- Closes the tip of a hollow pallet fork, guides it past the pallet's blocks and carries a forward-looking photocell.
- Needed: 1,000 a year, for indoor trucks.
- Datum: the fork's foremost edge, on its middle.
- The fork's roof lies on top of the nose. Over the last 65 mm it narrows from 170 mm to 123 mm, with 10 mm corners.
- The side walls end 65 mm back, outer faces 170 mm apart, and are 36 mm high there below the roof.
- The photocell has an M18 × 1 body. It looks straight ahead from the middle of the nose, at half height, with its face 1 mm behind the nose's front and a lock nut behind.
- It meets pallet blocks at a glancing angle, with only about 10 mm to spare beside the fork, so no edge may catch.

What matters here is a smooth lead-in. A strip bent twice gives that with no joint at the corners. I laser cut it from 4 mm S235, 36 mm high, and bend it into a flat front with two flanks at 20°.

The flanks follow the roof's taper and run out flush with the fork's walls, so a block that touches the nose slides along it. The bends have a 6 mm inside radius. With 4 mm of metal that makes 10 mm outside, the same as the roof's corners.

The photocell screws straight into the front. With its face 1 mm back, the 4 mm of metal holds three turns of its fine M18 × 1 thread, which the lock nut backs up. The nose is welded under the roof and to the walls, so it also closes the channel's open end.

CAD program (FreeCAD, mm):

```python
"""Fork nose. Its flanks run out flush with the fork's walls and lead them past a pallet's blocks.

The origin is the middle of the front's outer face, 18 mm below the underside of the fork's roof.
y points ahead, out of the fork's tip, so FORE points back into the fork.
"""

import math
import FreeCAD as App
import Part
from FreeCAD import Vector


def sin(angle):
    return math.sin(math.radians(angle))


def tan(angle):
    return math.tan(math.radians(angle))


FORE = Vector(0, -1, 0)
FORK_W = 170
NOSE_L = 65
NOSE_TAPER = 20
NOSE_H = 36
NOSE_T = 4
NOSE_HALF = FORK_W / 2 - NOSE_L * tan(NOSE_TAPER)


def both_sides(*half):
    """A symmetric outline from the corners of its right half."""
    return [*half, *[(-c[0], *c[1:]) for c in reversed(half)]]


def round_bends(shape, y, r):
    """Round the upright edges at y with radius r."""
    edges = [e for e in shape.Edges
             if abs(e.CenterOfMass.y - y) < 1e-4 and abs(e.CenterOfMass.z) < 1e-4]
    return shape.makeFillet(r, edges)


reach = NOSE_L - NOSE_T * sin(NOSE_TAPER)
inner_half = NOSE_HALF - NOSE_T * tan((90 - NOSE_TAPER) / 2)
outer = both_sides((NOSE_HALF + reach * tan(NOSE_TAPER), -reach), (NOSE_HALF, 0))
inner = both_sides((inner_half + (NOSE_L - NOSE_T) * tan(NOSE_TAPER), -NOSE_L), (inner_half, -NOSE_T))

points = [Vector(x, y, -NOSE_H / 2) for x, y in [*outer, *reversed(inner)]]
section = Part.Face(Part.makePolygon([*points, points[0]]))
nose = section.extrude(Vector(0, 0, NOSE_H))
nose = round_bends(nose, 0, 6 + NOSE_T)
nose = round_bends(nose, -NOSE_T, 6)
nose = nose.cut(Part.makeCylinder(18 / 2, NOSE_T, Vector(0, 0, 0), FORE))

result = nose
Part.show(result)
```
